The thumb of a prosthetic hand is turned by hand through 95° on a steel post, and stays where it is put by friction. We need the bearing between the post and the stainless yoke that turns round it.

The yoke's bore is 6.4 mm and 4.4 mm deep, and ends in a recess, 9 mm across and 0.2 mm deep, in the yoke's far face. It has a 0.3 mm chamfer at the yoke's top face. An upright wall of the yoke stands on that face, 3.8 mm from the post's axis. The post's journal is 5 mm. Its head is 7 mm across, and its underside must sit 1.2 mm above the yoke's top face.

The head presses down with 840 N all the time, and with 1,100 N when 25 kg hang on the thumb. The friction under it is part of the clutch, so the surface must neither gall nor creep. 100 a year.

Steel turning on steel under 840 N would gall, so a phosphor bronze piece goes between. It is turned in one setting, with a flat milled afterwards.

The body is 6.42 mm, a light press in the yoke, and ends 0.3 mm short of the far face so that it never carries the clutch's load there. The bore is 5.04 mm for the 5 mm journal.

The flange sets the head's height at 1.2 mm. Under the head 18.5 mm² bear 840 N with 45 MPa, and 1,100 N with 59 MPa on average. The flange is 9 mm across because the yoke's chamfer takes away the seat inside 7 mm. Outside it about 22 mm² are left, at 38 MPa.

A 9 mm flange would run into the upright, so a flat 3.7 mm from the axis clears it by 0.1 mm.

The model, in FreeCAD:

```python
"""Yoke bush."""

import FreeCAD as App
import Part
from FreeCAD import Vector

SHEET = 3
FRICTION_T = 0.8
YOKE_TOP = 8.4
YOKE_X = (3.8, 7.5)
YOKE_BOTTOM = SHEET + FRICTION_T
SLEEVE_D, SLEEVE_BORE, SLEEVE_FLANGE = 6.4, 5.04, (9, 1.2)  # outside the bore's lead-in, 22 mm2 of the flange bear the clutch's 840 N with 38 MPa
SLEEVE_FLAT = YOKE_X[0] - 0.1  # the flange's flat lies along the yoke's upright


def outline(points):
    wire = Part.makePolygon([Vector(x, 0, z) for x, z in points + points[:1]])
    return Part.Face(wire)


def yoke_bush_outside():
    r, end = SLEEVE_D / 2 + 0.012, YOKE_BOTTOM - YOKE_TOP + 0.3
    return [(SLEEVE_FLANGE[0] / 2, SLEEVE_FLANGE[1]), (SLEEVE_FLANGE[0] / 2, 0), (r, 0), (r, end + 0.4), (r - 0.15, end)]


side, r = yoke_bush_outside(), SLEEVE_BORE / 2
profile = outline(side + [(r, side[-1][1]), (r, side[0][1])])
bush = profile.revolve(Vector(0, 0, 0), Vector(0, 0, 1), 360)

size = 2 * SLEEVE_FLANGE[0]
bush = bush.cut(Part.makeBox(size, size, size, Vector(SLEEVE_FLAT, -size / 2, -size / 2)))

result = bush
Part.show(result)
```
